Suction cups with an M5 male thread must fit on the end of a robot's hollow spindle, which lifts with 40 N and turns with up to 0.06 N m. Measured down from the spindle's shoulder, its end is 6 mm across and 10 mm long, has a 3 mm air bore and, centred at 6 mm, a flat 2.5 mm from the axis, and a 3 × 1.5 mm O-ring lies under its tip to hold 0.8 bar of vacuum; for the first 3.5 mm the holder turns inside a fixed 16 mm bore. Users change cups often, and 200 holders are made a year.

This is a small round part with two threads and a sealing seat, so it is turned from C360 brass, which cuts cleanly and doesn't rust.

The diameter is 14 mm, which leaves 1 mm all round in the fixed bore. The 6 mm socket is 11.15 mm deep. Below the 10 mm spindle end that leaves 1.15 mm for the 1.5 mm O-ring, a squeeze of 23 %.

An M3 set screw bears on the spindle's flat, 6 mm below the shoulder. There it is clear of the fixed bore, so a key reaches it, and the 4 mm wall gives it thread. It carries both the pull and the torque.

The cup's M5 thread is 5.5 mm deep in the lower end, and a 3 mm bore joins it to the spindle. The holder is 20.5 mm long. A groove near the lower end takes an 11 × 2 O-ring.

The model, in FreeCAD:

```python
"""Nozzle holder. z points up, and the spindle's shoulder is at z = -6."""

import FreeCAD as App
import Part
from FreeCAD import Vector

PITCH = {2: 0.4, 2.5: 0.45, 3: 0.5, 4: 0.7, 5: 0.8, 6: 1, 8: 1.25}  # ISO metric coarse
TAP_DRILL = {2: 1.6, 2.5: 2.05, 3: 2.5, 4: 3.3, 5: 4.2, 6: 5, 8: 6.8}
RUN_OUT = 3  # pitches of tap drill under a blind thread
LEAD_IN = 0.3
SPINDLE_END_D = 6
AIR_BORE = 3
NOZZLE_D, NOZZLE_TOP, NOZZLE_TIP, NOZZLE_RING, NOZZLE_GROOVE = 14, -6, -26.5, -20.3, (11, 2.2)
NOZZLE_SEAT = -17.15
NOZZLE_SCREW = -12
DEPTH = {"foot": 11, "fixture": 8, "feeder": 10, "post": 13, "window": 13, "hub": 15, "reducer": 8, "home": 6, "keeper": 6, "box": 7, "chassis": 9, "cover": 7, "camera": 12, "pin": 5.8, "tip": 5.5}

UP, DOWN = Vector(0, 0, 1), Vector(0, 0, -1)


def drilled(d, depth, point, inward):
    """A hole that goes only inward from the point."""
    return Part.makeCylinder(d / 2, depth, point, inward)


def blind_thread(d, depth, point, inward):
    thread = drilled(d, depth, point, inward)
    return thread.fuse(drilled(TAP_DRILL[d], depth + RUN_OUT * PITCH[d], point, inward))


def lead_in(d, point, inward, size=LEAD_IN):
    return Part.makeCone(d / 2 + size, d / 2, size, point, inward)


def revolved(points):
    """The half section (radius, z) of a round piece."""
    corners = [Vector(r, 0, z) for r, z in points]
    section = Part.Face(Part.makePolygon(corners + corners[:1]))
    return section.revolve(Vector(0, 0, 0), UP, 360)


def nozzle_section():
    r, (root, wide), c = NOZZLE_D / 2, NOZZLE_GROOVE, 0.5
    low, high = NOZZLE_RING - wide / 2, NOZZLE_RING + wide / 2
    return [(0, NOZZLE_TIP), (r - c, NOZZLE_TIP), (r, NOZZLE_TIP + c), (r, low), (root / 2, low), (root / 2, high), (r, high), (r, NOZZLE_TOP - c), (r - c, NOZZLE_TOP), (0, NOZZLE_TOP)]


top, tip = Vector(0, 0, NOZZLE_TOP), Vector(0, 0, NOZZLE_TIP)

holder = revolved(nozzle_section())
holder = holder.cut(drilled(AIR_BORE, NOZZLE_TOP - NOZZLE_TIP, top, DOWN))
holder = holder.cut(drilled(SPINDLE_END_D, NOZZLE_TOP - NOZZLE_SEAT, top, DOWN))
holder = holder.cut(lead_in(SPINDLE_END_D, top, DOWN))
holder = holder.cut(blind_thread(5, DEPTH["tip"], tip, UP))  # M5, for suction cups and tips
holder = holder.cut(drilled(3, NOZZLE_D / 2, Vector(NOZZLE_D / 2, 0, NOZZLE_SCREW), Vector(-1, 0, 0)))

result = holder.removeSplitter()
Part.show(result)
```
